- The backbone of a frame that holds a glass pane of up to 500 kg on four suction cups.
- Datum: the axis about which the frame turns, at right angles to the bar.
- A hub plate is welded to the back, 175 mm each way from the datum, and a smaller one to the front. On the left and right, two short 50 mm square tubes are welded on, centred 25 mm above and below the datum.
- Two cross arms slide on by sleeves, 80 mm long with a 51 mm square bore. A 10 mm pin, front to back, locks them at 372, 472 or 572 mm above the datum and 512, 612 or 712 mm below.
- Each arm carries half the pane. Its cups sit 50 mm beyond the sleeve's middle, and the pane may lie flat, so its weight bends the bar.
- Two 8 mm vacuum tubes pass through at the datum, in a liner of 27.4 mm.
- Handled on site, scratched often. 150 a year.

The sleeves call for a straight square section, so this is sawn tube, 50 x 50 mm, with 0.5 mm of play on each side.

The wall follows from a flat pane with the lower arm at its outermost pin. Half the load, 2.45 kN, acts 762 mm from the datum, or 587 mm beyond the hub plate, and makes 1.44 kNm. A 4 mm wall gives 9.8 cm3 and 146 MPa, well inside S355. At the pin holes the moment is less than half of that.

The bar is 1,600 mm long, from 780 mm above to 820 mm below the datum, so a sleeve at any pin position is fully carried. Six 10.5 mm holes for the pins and one of 28 mm for the liner are drilled through in one jig. The hub plates stiffen the bar round the large hole on both faces. Galvanising survives sliding sleeves and scratches better than paint.

The model, in OpenSCAD:

```openscad
// Frame bar, upright along z. The datum, about which the frame turns, lies along x at z = 1250.

$fn = 96;

ROTATE_Z = 1250;
BAR_HOLE = 28;
BAR_Z = [430, 2030];
BAR = 50;
BAR_WALL = 4;
BAR_R = 6;
INDEX_HOLE = 10.5;
ARM_Z = [1722, 638];
INDEX_PITCH = 100;
eps = 0.1;

// A rectangle about the origin, with corners of radius r.
module window(w, h, r) {
    offset(r = r)
        square([w - 2 * r, h - 2 * r], center = true);
}

module box_section(w, h, wall, r) {
    difference() {
        window(w, h, r);
        window(w - 2 * wall, h - 2 * wall, r - wall);
    }
}

// A hole along x, through both walls of the bar.
module drill(d, z) {
    translate([0, 0, z])
        rotate([0, 90, 0])
            cylinder(d = d, h = BAR + 2 * eps, center = true);
}

index = [for (z = ARM_Z, k = [-1, 0, 1]) z + k * INDEX_PITCH];

difference() {
    translate([0, 0, BAR_Z[0]])
        linear_extrude(height = BAR_Z[1] - BAR_Z[0])
            box_section(BAR, BAR, BAR_WALL, BAR_R);

    for (z = index)
        drill(INDEX_HOLE, z);
    drill(BAR_HOLE, ROTATE_Z);
}
```
